Two endless tracks carry a 500 g sumo robot over a smooth indoor ring, and 8,000 are wanted a year. Each runs round two equal toothed wheels, 35 mm in diameter, on fixed axles 48 mm apart and 19.5 above the floor, with no tensioner. Each wheel has a guide disc 1 mm thick, as high as its teeth. On either side of the disc, out to 4.1 from its middle, stands a row of 12 teeth, 4.2 wide at the rim and 4.2 high; the two rows are offset by half a pitch. The track may reach 8.3 to each side of the disc's middle. It pulls 2.5 N when it slips on the floor and 8.5 N if it is locked, and neither run should go slack before it slips. The toolroom can only mould a part in the shape in which it is fitted.

With fixed axles and no tensioner, the track has to supply its own tension, so it must be elastic. Silicone also grips a smooth ring. It is pressed and cured in a two-plate mould.

I mould the loop in its running shape, but for axles 46.5 mm apart. Fitted, it stretches by 3 mm in 208, or 1.4%. I estimate 1.5 N in each run, to be tested. The two runs share 3 N, which exceeds the 2.5 N of slip.

The axle height leaves 2 mm under the wheels: a band of 1.6 and cross ribs of 0.4. At 14.6 mm width the locked pull makes only 8.5 / (14.6 × 1.6) = 0.36 MPa.

Inside are two staggered rows of 22 teeth, 2.7 high and 4.6 wide at the base, in wheel gaps of about 5. Between the rows a groove of 1.6 mm takes the guide disc with 0.3 to spare on each side, and this keeps the track from walking off.

The part in CadQuery (millimetres):

```python
"""Track. The origin lies midway between the axles, 19.5 above the floor, in the middle of the guide discs; y runs up and z outward along the axles."""

import math
import cadquery as cq

SIDES = (1, -1)  # left, right
WHEELBASE = 48
TRACK_W, TRACK_BACK = 14.6, 2
SPROCKET_R, SPROCKET_TEETH = 17.5, 12
SPROCKET_TURN = -55  # degrees from the x axis to a tooth in the wheels' row at z < 0
TOOTH_STEP = 360 / SPROCKET_TEETH
TRACK_TEETH, TRACK_RIBS = 22, 198
TRACK_CENTRES = WHEELBASE - 1.5  # moulded 3 mm short: 1.5 N in each run, so that neither goes slack before the track slips on the floor
LUG_BASE, LUG_H, LUG_TIP_R, LUG_GAP, LUG_INSET = 4.6, 2.7, 1, 1.6, 0.2  # the track's teeth
RIB_W, RIB_H, RIB_L, TRACK_EDGE_R = 0.65, 0.4, 13, 0.7
TRACK_BAND = TRACK_BACK - RIB_H


def on_loop(share):
    """The place on the inside of the track, its y pointing outward. share is counted along the middle of the band, which bending doesn't stretch."""
    bend = math.pi * (SPROCKET_R + TRACK_BAND / 2)
    half, along = divmod(share * 2 * (TRACK_CENTRES + bend), TRACK_CENTRES + bend)
    if along < TRACK_CENTRES:
        place = cq.Location((along - TRACK_CENTRES / 2, 0, 0))
    else:
        place = cq.Location((TRACK_CENTRES / 2, 0, 0), (0, 0, 1), -180 * (along - TRACK_CENTRES) / bend)
    return cq.Location((0, 0, 0), (0, 0, 1), 180 * half) * place * cq.Location((0, SPROCKET_R, 0))


def track_teeth(side):
    """One row of the track's teeth at an even pitch, which is the sprockets' 9.6 once fitted; each stands in a gap of their row on that side."""
    phase = (90 - SPROCKET_TURN) / TOOTH_STEP % 1 + (0 if side > 0 else -0.5)
    tooth = (
        cq.Workplane("XY", origin=(0, 0, side * LUG_GAP / 2))
        .polyline([(-LUG_BASE / 2, 0.3), (-LUG_BASE / 2, 0), (-0.8 * LUG_TIP_R, -LUG_H), (0.8 * LUG_TIP_R, -LUG_H), (LUG_BASE / 2, 0), (LUG_BASE / 2, 0.3)])
        .close()
        .extrude(side * ((TRACK_W - LUG_GAP) / 2 - LUG_INSET))
        .edges("|Z and <Y")
        .fillet(LUG_TIP_R)
        .val()
    )
    return (
        cq.Workplane("XY")
        .pushPoints([on_loop((k + phase) / TRACK_TEETH) for k in range(TRACK_TEETH)])
        .eachpoint(lambda loc: tooth.moved(loc))
    )


track = (
    cq.Workplane("XY")
    .slot2D(TRACK_CENTRES + 2 * (SPROCKET_R + TRACK_BAND), 2 * (SPROCKET_R + TRACK_BAND))
    .extrude(TRACK_W / 2, both=True)
    .faces("|Z")
    .edges()
    .fillet(TRACK_EDGE_R)
)
track = track.cut(
    cq.Workplane("XY")
    .slot2D(TRACK_CENTRES + 2 * SPROCKET_R, 2 * SPROCKET_R)
    .extrude(TRACK_W / 2, both=True)
)
for s in SIDES:
    track = track.union(track_teeth(s))
ribs = (
    cq.Workplane("XY")
    .pushPoints([on_loop((k + 0.5) / TRACK_RIBS) * cq.Location((0, TRACK_BAND, 0)) for k in range(TRACK_RIBS)])
    .box(RIB_W, 2 * RIB_H, RIB_L, combine=False)
)

result = track.union(ribs)
```
